The rear end of a servo motor needs a lid over its encoder, which also carries the signal receptacle. Distances run back from the rear shield's face, heights from the motor's axis.
- Shield: round pilot 78.4 across, 2.5 high; four M4 threads on a 96 circle at 45°. A flat 1 mm gasket lies between.
- Inside: the encoder's mounting is 75 across for the first 12 mm. The encoder is 48 across; its wires reach back to 42.5.
- Receptacle, facing up, centred at 27: flange 38.1 square, four M3 screws 29.4 apart each way, barrel 28.6 across and 9 deep, solder cups down to 13. It has a 1 mm gasket too. Its seat may lie up to 60 high.
- Room ends at 65.

Coolant splash, IP65; hands and tools may knock it. It must join the receptacle's shell electrically to the shield. Service opens it to change the encoder. 30,000 a year.

It must be a sealed, conducting box with a flat pad on a round body. Die-cast A380 gives all that in one piece at 30,000 a year; a plastic lid would need an extra earth path.

The body is 86 mm outside and 79 inside at the rim, so it slips over the pilot as cast. It is 49.5 long with a 3 mm end, which leaves 4 mm behind the wires. Draft is 0.75° outside and 1.5° inside.

The pad lies 50 mm above the axis, so the solder cups end 37 up, clear of the encoder. The pad is 4.2 thick, but 7 under each row of screws: their M3 holes end blind, and no water gets in along a thread.

Rim and pad are milled, then recessed by 0.8 mm. That squeezes the 1 mm gaskets by a fifth, while the screws clamp metal on metal. The same bare contact carries the earth path. Four ears take the M4 screws outside the seal.

The model, in FreeCAD:

```python
"""Encoder cover."""

import math
import FreeCAD as App
import Part
from FreeCAD import Vector

HOUSING_Z, HOUSING_L = 17.5, 71
STOCK = 0.6
CORE_DRAFT = 2.5
REAR_Z = HOUSING_Z + HOUSING_L
REAR_T = 9.5
GASKET_GAP = 0.8
LAND_R = 2.3  # of the land round each receptacle screw
BODY_L = 147.5
COVER_Z = REAR_Z + REAR_T
COVER_L = BODY_L - COVER_Z
COVER_D, COVER_BORE, COVER_END, COVER_DRAFT = 86, 79, 3, 0.75
COVER_PCD = 96
COVER_EAR_D = 12
COVER_EAR_T = 5.5
COVER_RECESS_D = 88  # the ears stand on the shield outside it
COVER_PAD_W, COVER_PAD_Y, COVER_PAD_Z, COVER_PORT_D = 43, 50, 27, 29.5
COVER_PAD_T, COVER_PAD_WALL, COVER_RIB_T, COVER_PORT_L = 4.2, 3, 7, 10
SHELL_HOLES = 29.4
SHELL_THREAD = 5.1  # of the four M3 under a receptacle; blind, so that no water passes the gasket


def polar(r, angle):
    return r * math.cos(math.radians(angle)), r * math.sin(math.radians(angle))


def ring_of(pcd, count, start=0):
    return [polar(pcd / 2, start + 360 * k / count) for k in range(count)]


def square_of(across, along):
    return [(i * across / 2, j * along / 2) for i, j in ((1, 1), (-1, 1), (-1, -1), (1, -1))]


def turned_by(arcs, angle):
    c, s = polar(1, angle)
    return [(x * c - y * s, x * s + y * c, r, a + angle, b + angle) for x, y, r, a, b in arcs]


def lean(height, angle):
    return height * math.tan(math.radians(angle))


def corner(x, y, r, a, b):
    """The arc that rounds a corner between sides whose outward normals are at a and b; r < 0 in a hollow corner."""
    dx, dy = polar(r / math.cos(math.radians(b - a) / 2), (a + b) / 2)
    return x - dx, y - dy, r, a, b


def outline(arcs, z=0, inset=0):
    """A closed wire of arcs (x, y, radius, first normal, last normal) and the straight runs between them."""
    runs = []
    for x, y, r, a, b in arcs:
        run = []
        for angle in (a, (a + b) / 2, b):
            dx, dy = polar(r - inset, angle)
            run.append(Vector(x + dx, y + dy, z))
        runs.append(run)
    edges = []
    for k, (start, middle, end) in enumerate(runs):
        before = runs[k - 1][2]
        if (start - before).Length > 1e-6:
            edges.append(Part.LineSegment(before, start).toShape())
        edges.append(Part.Arc(start, middle, end).toShape())
    return Part.Wire(edges)


def drafted(arcs, z, height, draft):
    return Part.makeLoft([outline(arcs, z), outline(arcs, z + height, lean(height, draft))], True, True)


def tapped(d, pitch, depth):
    """The room of a blind tapped hole, from z = 0 down: the thread, then the rest of the tap drill and its point."""
    r, end = (d - pitch) / 2, -depth - 1.6 * pitch
    points = [(0, 0), (d / 2, 0), (d / 2, -depth), (r, -depth), (r, end), (0, end - lean(r, 20)), (0, 0)]
    profile = Part.Face(Part.makePolygon([Vector(x, 0, z) for x, z in points]))
    return profile.revolve(Vector(0, 0, 0), Vector(0, 0, 1), 360)


COVER_SCREWS = ring_of(COVER_PCD, 4, 45)
SHELL_SCREWS = square_of(SHELL_HOLES, SHELL_HOLES)
COVER_PAD = App.Placement(
    Vector(0, COVER_PAD_Y, COVER_PAD_Z),
    App.Rotation(Vector(-1, 0, 0), Vector(0, 0, 1), Vector(0, 1, 0), "ZXY"),
)


def between_lands(reach):
    """Arcs of a receptacle gasket's recess: a cross that leaves a land under each screw."""
    edge = SHELL_HOLES / 2 - LAND_R
    quarter = [
        corner(reach, edge, 0.5, 0, 90),
        corner(edge, edge, -LAND_R, 90, 0),
        corner(edge, reach, 0.5, 0, 90),
    ]
    return [arc for k in range(4) for arc in turned_by(quarter, 90 * k)]


def with_pad(d, side, corners, r=2):
    """A circle and a pad towards +y, filleted where they meet; corners are those of the pad's +x half."""
    meet = math.degrees(math.acos((side + r) / (d / 2 + r)))
    right = [(*polar(d / 2 + r, meet), -r, meet, 0), *corners]
    left = [(-x, y, radius, 180 - b, 180 - a) for x, y, radius, a, b in reversed(right)]
    return [(0, 0, d / 2, 180 - meet, 360 + meet), *right, *left]


def cover_outline(pad_y):
    return with_pad(COVER_D, COVER_PAD_W / 2, [corner(COVER_PAD_W / 2, pad_y, 3, 0, 90)])


def cover_room():
    """The cover's inside; the pad keeps a rib under each row of screws."""
    x, rib, rib_x = COVER_PAD_W / 2 - COVER_PAD_WALL, COVER_PAD_Y - COVER_RIB_T, SHELL_HOLES / 2 - 2.7
    top = COVER_PAD_Y - COVER_PAD_T
    slope = math.degrees(math.atan2(3, top - rib))
    return with_pad(COVER_BORE, x, [
        corner(x, rib, 2, 0, 90),
        corner(rib_x, rib, -2, 90, slope),
        corner(rib_x - 3, top, 2.5, slope, 90),
    ])


def cover_casting():
    casting = drafted(cover_outline(COVER_PAD_Y + 1), -STOCK, COVER_L + STOCK, COVER_DRAFT)
    casting = casting.makeFillet(2, [e for e in casting.Edges if e.CenterOfMass.z > COVER_L - 0.01])

    slot = [(COVER_PCD / 2, 0, COVER_EAR_D / 2, -90, 90), (COVER_PCD / 2 - 10, 0, COVER_EAR_D / 2, 90, 270)]
    ears = [drafted(turned_by(slot, 45 + 90 * k), -STOCK, COVER_EAR_T + STOCK, CORE_DRAFT) for k in range(4)]
    casting = casting.multiFuse(ears).removeSplitter()

    room = drafted(cover_room(), -STOCK, COVER_L + STOCK - COVER_END, 2 * COVER_DRAFT)
    room = room.makeFillet(0.6, [e for e in room.Edges if e.CenterOfMass.z > COVER_L - COVER_END - 0.01])
    return casting.cut(room)


# the casting, faced at z = 0 and at the pad
cover = cover_casting().common(Part.makeBox(200, 100 + COVER_PAD_Y, 100, Vector(-100, -100, 0)))

cover = cover.cut(Part.makeCylinder(COVER_RECESS_D / 2, GASKET_GAP))
cover = cover.cut(Part.makeBox(COVER_PAD_W + 4, COVER_PAD_Y + 2, GASKET_GAP, Vector(-(COVER_PAD_W + 4) / 2, 0, 0)))

recess = Part.Face(outline(between_lands(COVER_PAD_Z + 2), -GASKET_GAP)).extrude(Vector(0, 0, GASKET_GAP))
cover = cover.cut(recess.transformed(COVER_PAD.toMatrix()))

for x, y in COVER_SCREWS:
    cover = cover.cut(Part.makeCylinder(4.5 / 2, COVER_EAR_T, Vector(x, y, 0)))

port = Part.makeCylinder(COVER_PORT_D / 2, COVER_PORT_L, Vector(0, 0, -COVER_PORT_L))
cover = cover.cut(port.transformed(COVER_PAD.toMatrix()))

for x, y in SHELL_SCREWS:
    place = COVER_PAD * App.Placement(Vector(x, y, 0), App.Rotation())
    cover = cover.cut(tapped(3, 0.5, SHELL_THREAD).transformed(place.toMatrix()))

result = cover.removeSplitter()
Part.show(result)
```
